Job: carry one finger of an air gripper in and out by 6.35 mm. x runs from the slide's inner end, y inward from the body's guide face (mm).

Guide: a T-slot in hard-coated aluminium, neck 12.2 wide, lips 4.3 thick, then 19.8 wide to a floor at y = 9.1. Open, the slide may reach the body's end, 32.5 from its inner end. Closed, it stops against its twin.

Finger: sits on the outer face and straddles it with lips 22.3 apart and 2.2 long, which must clear the body. It needs #10-32 threads at x = 5.3, 16 and 26.9, and a fixed dowel, 3.18 × 9.5, at x = 21.6, standing out 3.5.

Drive: a pin of 7.98 with a #10-32 stud screws in from behind at x = 16 and must stand square under 8.3 N m.

Loads: 14.9 N m pitch, 6.5 N m roll, 176 N in, 107 N out. When one finger meets the work first, its slide carries both pistons: 30.7 N m pitch. Quantity: 1,200 a year.

A short guide has to carry a large pitching moment, so the slide uses all 32.5 mm of length and stays wholly in the slot. At 14.9 N m its ends press with about 690 N, some 6 MPa on the lips on average. At the 30.7 N m of both pistons they press with about 1,420 N, some 12 MPa, still far below what the aluminium yields at.

It is milled from 42CrMo4 bar bought at 30 HRC, so no heat treatment can warp it later. The guide grooves and outer face are ground, then nickel plated to run on the hard coat. Each running face has 0.05 mm of play before plating. Small undercuts in the neck corners let the grinding wheel run out.

The outer plate is 22.2 mm wide to suit the finger's lips and stands 3.8 mm proud, which keeps those lips 1.6 mm off the body.

The threads go right through. At the middle one, an 8 mm seat 1.5 mm deep centres the drive pin and gives its shoulder a square face. The dowel hole is 3.165 mm, a 0.015 mm press fit.

The model, in build123d:

```python
"""Slide."""

import math
from collections import namedtuple
from build123d import *

Thread = namedtuple("Thread", "name d pitch drill clear")
UNF_10 = Thread("#10-32", 0.19 * IN, IN / 32, 4.05, 5.1)
LEAD = 0.3  # lead-in on the threads, the dowel hole and the drive pin's seat
REAM_SHORT = 0.5  # a blind hole is drilled this much deeper than it is reamed
SLIDE_L = 32.5
NECK_W = 12.2
LIP_T = 4.3
PIN_X = 16
DOWEL_DRILL = 3
DOWEL_TIGHT = 3.165
SLIDE_W, SLIDE_PROUD = 22.2, 3.8
GUIDE_PLAY = 0.05  # on each running face; hard coat and nickel take 0.02 of it
FOOT_W, FOOT_Y, SLIDE_LEAD = 19.4, 8.9, 0.3
UNDERCUT_W, UNDERCUT_DEPTH = 0.9, 0.3  # run-out for the grinding wheel in the corners of the neck
SLIDE_THREADS, SLIDE_DOWEL_X = (5.3, PIN_X, 26.9), 21.6
DOWEL_L, DOWEL_OUT = 3 / 8 * IN, 3.5  # pressed to the bottom of its hole
PIN_D = 8
PIN_SEAT_DEPTH = 1.5
DOWN = (Align.CENTER, Align.CENTER, Align.MAX)
TO_Y = (0, 1, 0)
FROM_Y = (0, -1, 0)


def facing(way, *points):
    """Places on a face that looks along way."""
    return Locations(*[Plane(point, z_dir=way) for point in points])


def lead_in(d, depth, angle=45):
    Cone(d / 2, d / 2 + depth * math.tan(math.radians(angle)), depth, align=DOWN, mode=Mode.SUBTRACT)


def hole(d, depth, lead=0.0):
    """A hole down from each place, with a lead-in of that depth."""
    Cylinder(d / 2, depth, align=DOWN, mode=Mode.SUBTRACT)
    if lead:
        lead_in(d, lead)


def reamed(d, drill, depth):
    hole(drill, depth + REAM_SHORT)
    hole(d, depth, LEAD)


plate, neck, foot = SLIDE_W / 2, NECK_W / 2 - GUIDE_PLAY, FOOT_W / 2
half = [(-SLIDE_PROUD, plate), (-GUIDE_PLAY, plate), (-GUIDE_PLAY, neck), (LIP_T + GUIDE_PLAY, neck), (LIP_T + GUIDE_PLAY, foot), (FOOT_Y, foot)]
with BuildPart() as slide:
    with BuildSketch(Plane.YZ):
        Polygon(*[(y, -z) for y, z in half], *half[::-1], align=None)
        with Locations((LIP_T / 2, 0)), GridLocations(LIP_T + 2 * GUIDE_PLAY - UNDERCUT_W, 2 * neck, 2, 2):
            Rectangle(UNDERCUT_W, 2 * UNDERCUT_DEPTH, mode=Mode.SUBTRACT)
    extrude(amount=SLIDE_L)
    faces = slide.faces().sort_by(Axis.Y)
    chamfer(faces[0].edges() + faces[-1].edges(), SLIDE_LEAD)
    with facing(FROM_Y, *[(x, -SLIDE_PROUD, 0) for x in SLIDE_THREADS]):
        hole(UNF_10.d, SLIDE_PROUD + FOOT_Y, LEAD)
    with facing(FROM_Y, (SLIDE_DOWEL_X, -SLIDE_PROUD, 0)):
        reamed(DOWEL_TIGHT, DOWEL_DRILL, DOWEL_L - DOWEL_OUT)
    with facing(TO_Y, (PIN_X, FOOT_Y, 0)):
        hole(PIN_D, PIN_SEAT_DEPTH, LEAD)

result = slide.part
```
